This part joins a horizontal boom to the vertical column of a welding tractor. With one lock slack, the boom rises and swings on the column; with the other slack, it slides lengthwise. The two locks must work separately.

Datum: the boom's axis, at the column.
- Column: 47.95 mm diameter. Boom: 37.95 mm, its axis 45 mm beside the column's.
- A key under the boom, 8 mm wide and 56 mm long, stands 1.9 mm out of it. It slides with the boom and must keep it from rolling.
- A spring seat bears on a flat lower face 74 mm below the datum. A snap ring round the column stops an upper face 29 mm above it.
- Stops on the boom meet end faces 61 mm to each side.
- Load: 615 N down, and 90 N m of tilting from an uneven boom. On a 10 degree slope, 16 N m tries to swing it.
- Locks are worked with a hexagon key.
- 300 a year.

Two crossing bores with lugs, at 300 a year, suit a sand casting with two cores. Ductile iron can be slit and squeezed repeatedly without cracking, which grey iron wouldn't stand.

Each bore has its own clamping band and M10 bolt. For the column, a slit and a cross cut free the lowest 42 mm. For the boom, a slit and two saw cuts free a 42 mm jaw in the middle. The rest of each bore stays whole and guides while the bolt is slack. With 10 kN in the bolt and friction of 0.12, the column's band holds about 57 N m against the 16 required.

The column's bore is 103 mm long, so 90 N m of tilt gives edge forces of only about 1.3 kN. The keyway is broached through the whole boom bore, because the key travels. It leaves 3.9 mm of the boss beneath it. In the middle of the boss, a cast rib props it from the column's side. Between the two bores 2 mm of iron remain.

The part in FreeCAD (millimetres):

```python
"""Cross clamp."""

import math
import FreeCAD as App
import Part
from FreeCAD import Vector

X, Y, Z = Vector(1, 0, 0), Vector(0, 1, 0), Vector(0, 0, 1)
SIDES = (-1, 1)
CLEAR = {3: 3.4, 4: 4.5, 5: 5.5, 6: 6.6, 8: 9, 10: 11, 12: 13.5}  # ISO 273 medium
RUN = 0.05
COLUMN_D = 48
CLAMP_Z, CLAMP_D, CLAMP_BOSS_D, CLAMP_L = (343, 446), 60, 50, 122
CLAMP_BOLT = (-38, 364)  # y and z of the bolt that locks the column
BOOM_BOLT_Y, LUG_W, SLIT = 78, 26, 2
BOOM_Y = 45
BOOM_Z = 417
BOOM_D = 38
BOOM_KEY = (56, 8, 5)
BOOM_KEYWAY = BOOM_D / 2 + 2.1


def tan(angle):
    return math.tan(math.radians(angle))


def rect(x0, x1, y0, y1, r, z=0):
    """A rectangular wire at height z, with corners of radius r."""
    k = r * (1 - math.sqrt(0.5))
    return Part.Wire([
        Part.LineSegment(Vector(x0 + r, y0, z), Vector(x1 - r, y0, z)).toShape(),
        Part.Arc(Vector(x1 - r, y0, z), Vector(x1 - k, y0 + k, z), Vector(x1, y0 + r, z)).toShape(),
        Part.LineSegment(Vector(x1, y0 + r, z), Vector(x1, y1 - r, z)).toShape(),
        Part.Arc(Vector(x1, y1 - r, z), Vector(x1 - k, y1 - k, z), Vector(x1 - r, y1, z)).toShape(),
        Part.LineSegment(Vector(x1 - r, y1, z), Vector(x0 + r, y1, z)).toShape(),
        Part.Arc(Vector(x0 + r, y1, z), Vector(x0 + k, y1 - k, z), Vector(x0, y1 - r, z)).toShape(),
        Part.LineSegment(Vector(x0, y1 - r, z), Vector(x0, y0 + r, z)).toShape(),
        Part.Arc(Vector(x0, y0 + r, z), Vector(x0 + k, y0 + k, z), Vector(x0 + r, y0, z)).toShape(),
    ])


def lug(x0, x1, y0, y1, r, height, taper):
    """A rounded block from z = 0 to height, with draft on its sides."""
    d = abs(height) * tan(taper)
    return Part.makeLoft([rect(x0, x1, y0, y1, r), rect(x0 + d, x1 - d, y0 + d, y1 - d, r - d, height)], True, True)


def block(x0, x1, y0, y1, z0, z1):
    return Part.makeBox(x1 - x0, y1 - y0, z1 - z0, Vector(x0, y0, z0))


def hole(d, start, way, depth):
    return Part.makeCylinder(d / 2, depth, start, way)


def seat(d, depth, place):
    """A reamed or bored hole with a lead-in."""
    lead_in = Part.makeCone(d / 2 + 0.4, d / 2, 0.4)
    shape = lead_in.fuse(Part.makeCylinder(d / 2, depth - 0.4, Vector(0, 0, 0.4)))
    return shape.transformed(place.toMatrix())


CLAMP_ENDS = tuple(z - BOOM_Z for z in CLAMP_Z)
CLAMP_CUT_Z = -32
LUG_FACE = LUG_W / 2 - 1
BOOM_SLIT = (100, (0, BOOM_Y + 63))
BAND_CUT, BAND_X = (50, (BOOM_Y + 23, 24.5)), 22
KEYWAY_W = BOOM_KEY[1] + 2 * RUN

# Seams of the round faces point to the slit and the keyway
COLUMN_TURN = App.Rotation(Z, -90)
BOOM_TURN = App.Rotation(Y, 90)


def clamp_casting():
    """Origin on the column's axis at the boom's height, where the mould parts."""
    low, high = CLAMP_ENDS

    def lean(z):
        return CLAMP_D + 1 - 2 * abs(z) * tan(1)

    column = [
        Part.makeCone(lean(low) / 2, lean(0) / 2, -low, Vector(0, 0, low)).rotated(Vector(0, 0, 0), Z, -90),
        Part.makeCone(lean(0) / 2, lean(high) / 2, high).rotated(Vector(0, 0, 0), Z, -90),
    ]
    boss = Part.makeCylinder(CLAMP_BOSS_D / 2, CLAMP_L)
    boss.Placement = App.Placement(Vector(-CLAMP_L / 2, BOOM_Y, 0), BOOM_TURN * COLUMN_TURN)
    lugs = []
    for way, column_lug, boom_lug in ((1, 5, LUG_W / 2), (-1, -low - 6, LUG_W / 2)):
        lugs.append(lug(-LUG_W / 2 - 1, LUG_W / 2 + 1, CLAMP_BOLT[0] - 12, -20, 5, way * column_lug, 1.2))
        lugs.append(lug(-16, 16, BOOM_Y, BOOM_BOLT_Y + 13, 8, way * boom_lug, 1.5))
    rib = Part.makeLoft(
        [rect(-w / 2, w / 2, 20, y, 2, z) for w, y, z in ((9, BOOM_Y + 10, -20), (7, CLAMP_D / 2 + 2, low + 2))],
        True,
        False,
    )
    return column[0].multiFuse([column[1], boss] + lugs + [rib]).removeSplitter()


(low, high), bolt = CLAMP_ENDS, Vector(0, CLAMP_BOLT[0], CLAMP_BOLT[1] - BOOM_Z)
cuts = [
    seat(COLUMN_D, high - low, App.Placement(Vector(0, 0, low), COLUMN_TURN)),
    seat(BOOM_D, CLAMP_L, App.Placement(Vector(-CLAMP_L / 2, BOOM_Y, 0), BOOM_TURN)),
    hole(10, bolt, Vector(-1, 0, 0), LUG_W),
    hole(CLEAR[10], bolt + Vector(-SLIT / 2, 0, 0), X, LUG_W),
    hole(18, bolt + Vector(LUG_FACE, 0, 0), X, LUG_W),
    hole(10, Vector(0, BOOM_BOLT_Y, 0), Vector(0, 0, -1), LUG_W),
    hole(CLEAR[10], Vector(0, BOOM_BOLT_Y, -SLIT / 2), Z, LUG_W),
    hole(18, Vector(0, BOOM_BOLT_Y, LUG_FACE), Z, LUG_W),
    block(-SLIT / 2, SLIT / 2, -60, -20, low, CLAMP_CUT_Z),
    block(-40, 40, -60, -10, CLAMP_CUT_Z, CLAMP_CUT_Z + SLIT),
    Part.makeCylinder(BOOM_SLIT[0] / 2, SLIT, Vector(*BOOM_SLIT[1], -SLIT / 2), Z),
]
for s in SIDES:
    cuts.append(Part.makeCylinder(BAND_CUT[0] / 2, SLIT, Vector(s * BAND_X - SLIT / 2, *BAND_CUT[1]), X))
cuts.append(block(-CLAMP_L, CLAMP_L, BOOM_Y - KEYWAY_W / 2, BOOM_Y + KEYWAY_W / 2, -BOOM_KEYWAY, 0))  # the boom can't roll while its bolt is slack

clamp = clamp_casting()
for tool in cuts:
    clamp = clamp.cut(tool)

result = clamp.removeSplitter()
Part.show(result)
```
